- Holds the guides and the switch of a sliding bumper, on the right side of a floor robot. One per robot, 1,000 a year.
- Datum: x to the right of the centre plane, y rearward, z above the floor, in mm.
- It is fixed for good to a mild steel channel whose side face lies at x 148, from y -283 to -207 and z 100 to 160.
- Two guide blocks, 32 wide, 16 long and 16 high, hang with their tops at z 102, centred at x 175, y -252 and -196. Each has M4 screws from below, 22 apart across the robot.
- A switch hangs at the same height, with M3 screws at x 159, y -163.4 and -141.4.
- A screw head 9.5 across is driven upward past the part at x 150, y -165.
- Loads: 370 N rearward, and 400 N up on one block with 400 N down on the other.
- Splashed from below.

Everything hangs from one level, z 102, so the bracket is a flat plate there with one flange, 50 mm high, turned up against the channel's side. S235 at 4 mm welds to the channel and takes M4 and M3 threads directly, so no nuts are needed above.

Each block's 400 N acts 23 mm out from the flange, which is 9.2 Nm. The flange meets the channel over 53 mm, and the two forces are opposed, so I give each half of that length: about 130 MPa in bending. The rear block hangs past the flange's end, 24 mm behind the middle of its half, so its force also twists that half with 9.7 Nm, or 75 MPa in shear. Together they make about 185 MPa, against 235.

Behind the guides the plate narrows to a tongue for the switch. Beside the screw head its inner edge lies at x 155.1, just clear of the head, which reaches 154.75. The blank is laser cut, bent once, then drilled and tapped. It is powder coated after welding.

The part in FreeCAD (millimetres):

```python
"""Bumper bracket right. z = 0 is the plate's underside, 102 above the floor. Here x grows to the robot's left, so the part lies at negative x."""

import math

import FreeCAD as App
import Part
from FreeCAD import Vector

SIDES = (1, -1)  # left, right
UP = Vector(0, 0, 1)
STEEL_T = 4
CASTOR_Y = -245
BRIDGE = (296, 76)
ROD_X = 175
ROD_START_Y = -291
ROD_TAIL = 16
GUIDE = (32, 16, 16)
GUIDE_PITCH = 22
GUIDE_Y = (-252, -196)  # two blocks to the bumper's rod, far enough apart for a push on the bumper's top edge not to jam it
GUIDE_FRONT, GUIDE_REAR = GUIDE_Y[0] - GUIDE[1] / 2, GUIDE_Y[1] + GUIDE[1] / 2
SWITCH_PITCH, SWITCH_REACH, SWITCH_GAP, SWITCH_LIFT = 22, 16, 0.4, 3.2  # the rod pushes the lever aside and slides on past it; the switch trips half way
SWITCH_X = ROD_X - 16


def outline(points):
    """A face through corners (u, v) or (u, v, radius)."""
    corners = [Vector(c[0], c[1], 0) for c in points]
    arcs, ends = [], []
    for i, c in enumerate(points):
        p = corners[i]
        if len(c) == 2:
            arcs.append(None)
            ends.append((p, p))
            continue
        radius = c[2]
        back = (corners[i - 1] - p).normalize()
        ahead = (corners[(i + 1) % len(corners)] - p).normalize()
        half = back.getAngle(ahead) / 2
        setback = radius / math.tan(half)
        start, end = p + back * setback, p + ahead * setback
        middle = p + (back + ahead).normalize() * (radius / math.sin(half) - radius)
        arcs.append(Part.Arc(start, middle, end).toShape())
        ends.append((start, end))
    edges = []
    for i, arc in enumerate(arcs):
        if arc:
            edges.append(arc)
        edges.append(Part.LineSegment(ends[i][1], ends[(i + 1) % len(ends)][0]).toShape())
    return Part.Face(Part.Wire(edges))


def holes(points, d, depth=20):
    """Holes that reach half their depth to each side of the points."""
    return [Part.makeCylinder(d / 2, depth, Vector(x, y, -depth / 2), UP) for x, y in points]


def flange(a, b, t, height):
    """A flange bent up from the edge a to b of a sheet on z = 0, which lies left of that edge. The inside radius is t."""
    section = outline([(-1, 0), (2 * t, 0, 2 * t), (2 * t, height), (t, height), (t, t, t), (-1, t)])
    edge = b - a
    section.Placement = App.Placement(b, App.Rotation(edge.cross(UP), UP, edge * -1, "ZXY"))
    return section.extrude(edge * -1)


ROD_GRIP = GUIDE_REAR - ROD_START_Y
SWITCH_Y = ROD_START_Y + ROD_GRIP + ROD_TAIL + SWITCH_GAP + SWITCH_LIFT + SWITCH_REACH
GUIDE_SCREW_PLACES = [(ROD_X + s * GUIDE_PITCH / 2, y) for s in SIDES for y in GUIDE_Y]
SWITCH_SCREW_PLACES = [(SWITCH_X, SWITCH_Y + s * SWITCH_PITCH / 2) for s in SIDES]


def make_bumper_bracket_left():
    """The left-hand bracket, which is mirrored below. Welded to the channel's side. Two guide blocks and a switch hang under it. A screw head passes its inner edge."""
    t, root, front = STEEL_T, BRIDGE[0] / 2 + 2 * STEEL_T, GUIDE_FRONT
    edge, tab = ROD_X + GUIDE[0] / 2 + 7, SWITCH_Y + SWITCH_PITCH / 2 + 7
    part = outline([(root, front), (edge, front, 4), (edge, GUIDE_REAR, 10), (SWITCH_X + 7, tab, 4), (SWITCH_X - 5, tab, 4), (root, GUIDE_REAR)]).extrude(UP * t)
    part = part.fuse(flange(Vector(root, CASTOR_Y + BRIDGE[1] / 2, 0), Vector(root, front, 0), t, 50))
    part = part.cut(holes(GUIDE_SCREW_PLACES, 4) + holes(SWITCH_SCREW_PLACES, 3))
    return part.removeSplitter()


piece = make_bumper_bracket_left()

result = piece.mirror(Vector(0, 0, 0), Vector(1, 0, 0))
Part.show(result)
```
